When a prosthetic hand is fully open, a steel lug on its finger gear must meet a fixed stop. This part is that stop. Z is 0 at the inner face of the frame plate, positive towards the gear.

1. Plate: aluminium 6061-T6, 3 mm thick, with a 5.5 mm hole.
2. Lug: it sweeps past from z 0.5 upward; its hollow contact face has a radius of 6 mm, laid out for a post of 9 mm.
3. Load: 940 N sideways when the drive's clutch breaks away, sometimes met at speed.
4. Behind the plate there is room for an M5 washer and thin nut, 3.5 mm together.
5. It must be replaceable. Quantity: 600 a year.

Sideways force on a post tips it, so I keep it low: a 9 mm head, 2.6 mm high. The lug touches it over about 2 mm, some 1.5 mm above the plate, and the wide foot resists the tipping.

The thread should not take the side load. Below the head comes a plain pilot of 5.47 mm that fills the hole for most of the plate's depth. Over 2.35 mm it presses on the aluminium with 940 / (5.47 x 2.35) = 73 MPa. It stops 0.4 mm short of the outer face, so the nut clamps the plate and not the pilot's end.

The M5 stud reaches 7.2 mm below the foot, enough for washer and nut with 0.7 mm over. All of it is turned in one piece from quenched and tempered 42CrMo4, because the lug may hit it at speed.

CAD program (OpenSCAD, mm):

```openscad
// Stop post. The same way up as in the brief, but the plate's inner face, where the foot rests, is at z -7.5 here.

$fn = 96;

POST_D = 9;
POST_H = 2.6;
POST_PILOT = [5.5, 2.6];
POST_STUD = [5, 7.2];
PLATE_T = 3;
FAR_Z = -10.5;
SLIP = 0.03;

r = POST_D / 2;
stud = POST_STUD[0] / 2;
pilot = (POST_PILOT[0] - SLIP) / 2;
foot = FAR_Z + PLATE_T;
start = foot - POST_STUD[1];
step = foot - POST_PILOT[1];
end = foot + POST_H;

// Revolves a section of (radius, z) corners about Z.
module turned(section) {
    rotate_extrude()
        polygon(section);
}

module post() {
    turned([
        [0, start],
        [stud - 0.5, start],
        [stud, start + 0.5],
        [stud, step],
        [pilot, step + 0.25],
        [pilot, foot],
        [r - 0.1, foot],
        [r, foot + 0.1],
        [r, end - 0.2],
        [r - 0.2, end],
        [0, end]
    ]);
}

post();
```
